Fitters reach the leads inside a robot's elbow through an opening of 94 × 60 mm, and this cover shuts it and carries the connector of the outer cable conduit. Around the opening is a flat pad of 112 × 84 mm with four M4 threads on 98 × 70 mm. The connector sits 12 mm behind the pad's centre on its long middle line, turned 60 degrees: it has a 54 mm square flange, 4 mm thick, with four M4 clearance holes on a 42 mm square, and a 36 mm plug that must pass inward. Leads lie close behind, so nothing may stand out inside. Dust must stay out, the conduit tugs at every move, and 1,000 a year are wanted.

A flat plate, bedded on the pad in liquid sealant to keep the dust out, does all of this, so it is laser cut from S235 sheet, tapped and painted, with no tool to pay for.

The thickness comes from the connector's screws. They need a thread in the plate itself, because there is no room for nuts among the leads. At 4 mm an M4 thread has nearly six turns, and an M4 × 8 screw through the 4 mm flange ends flush with the inner face, so nothing rubs the leads.

The outline matches the pad, 112 × 84 mm, with corners of 8 mm radius. Four 4.5 mm holes take the cover's own screws. The connector's hole is 38 mm, which lets the 36 mm plug through with 1 mm all round, so the leads can be drawn out with their plug on.

The part in CadQuery (millimetres):

```python
"""Harness cover."""

import cadquery as cq


def corners(width, height):
    return [(sx * width / 2, sy * height / 2) for sx, sy in ((1, 1), (-1, 1), (-1, -1), (1, -1))]


ROLL_Z = 140
CLEAR = {3: 3.4, 4: 4.5, 5: 5.5, 6: 6.6, 8: 9, 10: 11, 12: 13.5, 16: 18}  # ISO 273
HARNESS_BOLTS = corners(42, 42)
HARNESS_HOLE = 38  # the inner plug passes the hole
PANEL_THICK = 4
ELBOW_PLUG = (66, -81, ROLL_Z)
ELBOW_PLUG_TURN = 60
HAND_HOLE_AT = (78, -77, ROLL_Z)
HAND_COVER = (112, 84)
HAND_BOLTS = corners(98, 70)

plug_holes = (
    cq.Workplane("XY", origin=(ELBOW_PLUG[0] - HAND_HOLE_AT[0], 0, PANEL_THICK))
    .transformed(rotate=(0, 0, ELBOW_PLUG_TURN))
    .circle(HARNESS_HOLE / 2)
    .pushPoints(HARNESS_BOLTS)
    .circle(4 / 2)
    .extrude(-PANEL_THICK)
)

cover = (
    cq.Workplane("XY")
    .box(*HAND_COVER, PANEL_THICK, centered=(True, True, False))
    .edges("|Z")
    .fillet(8)
    .faces(">Z")
    .workplane(origin=(0, 0, PANEL_THICK))
    .pushPoints(HAND_BOLTS)
    .hole(CLEAR[4])
    .cut(plug_holes)
)

result = cover
```
